The rear end of a drone's fibre pod needs a part that holds the spool, carries a removable tail and takes the ground's push. Datum: the tube's end on the pod's axis; z aft, y up.

- Tube: 120 mm outside, 116 mm inside.
- Spool: 115 mm across, ends at z = 0. Its 12 mm square boss, 7 mm long, is at y = 50 and must not turn.
- Pod mount: ends at z = −12.5, with a groove 8.6 mm wide above the tube.
- Tail: bore 120.6 mm, over z = 3 to 15, with M3 thumb screws from both sides at z = 9.5. A notch on top of its mouth is 8.9 mm wide and 3.3 mm deep.
- Stand: a V trough across, 98 mm long. The supported edge's centre is at y = −76, z = 1.5. A 3 mm key at mid-width rises 5.5 mm above that.
- Level landing: 100 N at each end of the supported edge, at x = ±54, tilted 15 degrees forward from vertical.
- Sun, dust. 3,000 a year.

One 3 mm flange can do most of this. Its 100 mm bore leaves a shoulder behind the spool, with a keyway for the boss. In front a socket, 12 mm long, is glued on the tube. Behind, a 120 mm spigot carries the tail, with an insert boss at each side. Small keys on top fix the angle to mount and tail.

The flange runs on down as a foot, 116 mm wide. Its toe is fully rounded at 1.5 mm radius, so it can roll in the trough. A notch, 4.4 mm wide, takes the trough's key with 2.5 mm left above it.

The landing force leans 15 degrees, so 100 × sin 15° = 26 N bends each end of the foot forward. Four ribs, 2.5 mm thick and up to 11 mm deep, stiffen it. I would still drop-test it.

ASA suits the sun. The mould parts through the middle of flange and foot, which leaves the round toe free to draw; a pin from each side forms an insert's seat.

The model, in CadQuery:

```python
"""Pod collar. Glued on the tube; seats and keys the spool and carries the tail. Its foot stands in the stand's trough, and touches first in a level landing. z = 0 is the tube's end."""

import math
import cadquery as cq

SIDES = (1, -1)
INSERT_D = 4
INSERT_LONG = 6
INSERT_SPARE = 1.2
DRAFT = 1
SLIM_DRAFT = 0.5
BOSS_D = 8
CORNER_R = 1.2
ROOT_R = 0.8
PLAY = 0.3
TUBE_D = 120
TUBE_FROM = 12
TUBE_L = 240
TUBE_TO = TUBE_FROM + TUBE_L
GLUE_GAP = 0.6
SPOOL_BOSS, PIGTAIL_R = (12, 12, 7), 50  # the boss that keys the spool, and its height above the axis
COLLAR_D, COLLAR_BORE, COLLAR_T, COLLAR_WALL, COLLAR_KEY = 126, 100, 3, 2.5, (8, 3)
FOOT_W, FOOT_DROP, FOOT_RIBS, FOOT_NOTCH = 116, 76, (25, 54), (4.4, 8)  # the collar's flange runs down into a foot with a round toe
TOE_R = COLLAR_T / 2
TAIL_SOCKET = 12
TAIL_SCREW_Z = -5.5
TAIL_INSERT_X = TUBE_D / 2 + 0.1
TAIL_FROM = TUBE_TO + COLLAR_T + TAIL_SOCKET


def both_halves(points):
    """An outline from its half at positive x, listed from below upward."""
    return points + [(-x, y) for x, y in reversed(points)]


def turned(profile):
    """A body of revolution about z, from points (r, z); a third number rounds that corner."""
    points = [p[:2] for p in profile]
    section = cq.Sketch().polygon([*points, points[0]])
    for r, z, radius in (p for p in profile if len(p) > 2):
        section = section.reset().vertices(cq.selectors.NearestToPointSelector((r, z, 0))).fillet(radius)
    return cq.Workplane("XZ").placeSketch(section.reset()).revolve(360, (0, 0, 0), (0, 1, 0))


def slope(degrees):
    return math.tan(math.radians(degrees))


def insert_hole(length):
    """The seat of a heat-set insert, from z = 0 down, with a lead-in."""
    seat = length + INSERT_SPARE
    mouth, low = (INSERT_D / 2 + (length / 3 - z) * slope(SLIM_DRAFT) for z in (0.3, seat))
    return turned([(0, 0.1), (INSERT_D / 2 + 0.4, 0.1), (mouth, -0.3), (low, -seat), (0, -seat)])


outer, socket, spigot, bore, lean = COLLAR_D / 2, (TUBE_D + GLUE_GAP) / 2, TUBE_D / 2, COLLAR_BORE / 2, TAIL_SOCKET * slope(DRAFT)
end = COLLAR_T + TAIL_SOCKET - PLAY

# the foot
collar = (
    cq.Workplane("YZ")
    .center(-FOOT_DROP / 2, TOE_R)
    .slot2D(FOOT_DROP + COLLAR_T, COLLAR_T)
    .extrude(FOOT_W / 2, both=True)
)

# the trough's key centres it in this notch
half, top = FOOT_NOTCH[0] / 2, FOOT_NOTCH[1] - FOOT_DROP
notch = (
    cq.Workplane("XY")
    .polyline(both_halves([(half + 5, -FOOT_DROP - 2), (half, 3 - FOOT_DROP), (half, top)]))
    .close()
    .extrude(COLLAR_T)
)
collar = collar.cut(notch)

rib_side = (
    cq.Workplane("YZ")
    .polyline([(2 - FOOT_DROP, 0), (-FOOT_DROP / 2, -TAIL_SOCKET), (0, -TAIL_SOCKET), (0, 0)])
    .close()
    .extrude(FOOT_W, both=True)
)
ribs = (
    cq.Workplane("XY")
    .pushPoints([(s * x, -FOOT_DROP / 2) for x in FOOT_RIBS for s in SIDES])
    .rect(COLLAR_WALL, FOOT_DROP)
    .extrude(1 - TAIL_SOCKET, taper=DRAFT)
    .intersect(rib_side)
)
collar = collar.union(ribs)

collar = collar.cut(cq.Workplane("XY").circle(socket + 1).extrude(TAIL_SOCKET, both=True))
collar = collar.union(turned([
    (socket + 0.5, -TAIL_SOCKET), (outer - lean, -TAIL_SOCKET), (outer, 0), (outer, COLLAR_T), (spigot, COLLAR_T, ROOT_R), (spigot - lean, end - 0.8), (spigot - 0.8, end),
    (spigot - COLLAR_WALL + lean, end), (spigot - COLLAR_WALL, COLLAR_T, CORNER_R), (bore, COLLAR_T), (bore, 0), (socket - lean, 0), (socket, 0.5 - TAIL_SOCKET),
]))

# keyway for the spool's boss, with a lead-in
keyway = (
    cq.Workplane("XY", origin=(0, PIGTAIL_R, 0))
    .rect(SPOOL_BOSS[0] + 2 * PLAY, SPOOL_BOSS[1] + 2)
    .extrude(COLLAR_T + CORNER_R)
)
collar = (
    collar.cut(keyway)
    .edges("|Y")
    .filter(lambda e: abs(e.Center().z) < 0.01 and e.Center().y > 0)
    .chamfer(1)
)

# keys for the pod mount in front and the tail behind
front_key, back_key = COLLAR_KEY[1] - 0.8, COLLAR_KEY[1] + 0.5
collar = collar.union(
    cq.Workplane("XY", origin=(0, outer - 0.4 - front_key / 2, 0.5 - TAIL_SOCKET))
    .rect(COLLAR_KEY[0], front_key)
    .extrude(-COLLAR_KEY[1] - 0.5, taper=DRAFT)
)
collar = collar.union(
    cq.Workplane("XY", origin=(0, outer - 0.4 - back_key / 2, COLLAR_T))
    .rect(COLLAR_KEY[0], back_key)
    .extrude(COLLAR_KEY[1], taper=DRAFT)
)

# bosses that the tail's screws draw it against
boss = cq.Sketch().rect(INSERT_LONG + 0.4, BOSS_D).vertices().fillet(CORNER_R).reset()
for s in SIDES:
    collar = collar.union(
        cq.Workplane("XY", origin=(s * (TAIL_INSERT_X - INSERT_LONG / 2 - 0.15), 0, COLLAR_T))
        .placeSketch(boss)
        .extrude(end - COLLAR_T - 1, taper=SLIM_DRAFT)
    )

# cored from the front
core = cq.Sketch().rect(2.2, BOSS_D / 2).vertices().fillet(0.8).reset()
for s in SIDES:
    collar = collar.cut(
        cq.Workplane("XY", origin=(s * (spigot - 3.3), 0, 0))
        .placeSketch(core)
        .extrude(COLLAR_T + 2.5, taper=DRAFT)
    )

for s in SIDES:
    collar = collar.cut(
        insert_hole(INSERT_LONG)
        .rotate((0, 0, 0), (0, 1, 0), 90 * s)
        .translate((s * TAIL_INSERT_X, 0, TAIL_FROM - TUBE_TO + TAIL_SCREW_Z))
    )

result = collar
```
